We need the piece that holds the sheet back wall of a robot's column off its post. Two are used, so 120 a year: the upper holds a door, the lower a fixed panel with the same face and screws.

Take the middle of the post's back face as datum. The post is S235 box tube, 120 wide there. The door's inner face is 155 behind it. Two M4 screws, 6 long, come through the 1.5 mm door at 100 to each side, level with each other.

A sheet cover wraps the column from the front. Its opening at the back is 224 wide, and it must slide off forward past this piece.

The door also carries a parked control pendant. With a hand leaning on it, the upper piece bears up to 130 N downward at the door. Indoors, dry, never removed.

It never comes off, so it can be welded to the post; S235 suits that. A T cut from 10 mm plate reaches the door with one stem and spreads to both screws.

The stem is 28 wide. At the post the load gives 130 × 155 / (28 × 10² / 6) = 43 MPa, which is low. The thickness comes from the screws: they enter the plate's edge, and an M4 thread in 10 mm leaves 3 mm of metal on each side. The threads are 8 deep, more than the screws reach.

The bar is 20 deep and 220 wide, so the cover's opening passes it with 2 mm at each end. Corners along the bar have a 4 mm radius. The outline is laser-cut, and the two holes are drilled and tapped in a jig, since a laser cannot cut into the edge.

The part in CadQuery (millimetres):

```python
"""Column stay. A T that reaches from the post to a door.

The middle of the post's back face is at x = 0, y = -10; the door's inner face is at y = 145, and the plate's underside at z = 0.
"""

import cadquery as cq

SIDES = (-1, 1)
PITCH = {2.5: 0.45, 3: 0.5, 4: 0.7, 5: 0.8, 6: 1, 8: 1.25, 12: 1.75}
TAP_DRILL = {2.5: 2.05, 3: 2.5, 4: 3.3, 5: 4.2, 6: 5, 8: 6.8, 12: 10.2}
DOOR_HALF = 112  # the opening at the back is wider than all within, so a cover draws off forward
STAY_T = 10
STAY_HALF = 14
STAY_BAR = 20
POST_D = 80
POST_Y = -50
POST_BACK = POST_Y + POST_D / 2
LUG = 12


def tap_hole(size, depth):
    """A tapped hole's cutter, with its mouth at the origin and +y out of the metal."""
    radius, core = size / 2, TAP_DRILL[size] / 2
    floor = -depth - 3 * PITCH[size]
    return (
        cq.Workplane("XY")
        .polyline([(0, 1), (radius, 1), (radius, -depth), (core, -depth), (core, floor), (0, floor - 0.6 * core)])
        .close()
        .revolve(360, (0, 0, 0), (0, 1, 0))
    )


back, half = 145, DOOR_HALF - 2
side = [(STAY_HALF, POST_BACK), (STAY_HALF, back - STAY_BAR), (half, back - STAY_BAR), (half, back)]
part = (
    cq.Workplane("XY")
    .polyline(side + [(-x, y) for x, y in side[::-1]])
    .close()
    .extrude(STAY_T)
    .edges("|Z and (not <Y)")
    .fillet(4)
)
for way in SIDES:
    part = part.cut(tap_hole(4, 8).translate((way * (DOOR_HALF - LUG), back, STAY_T / 2)))

result = part
```
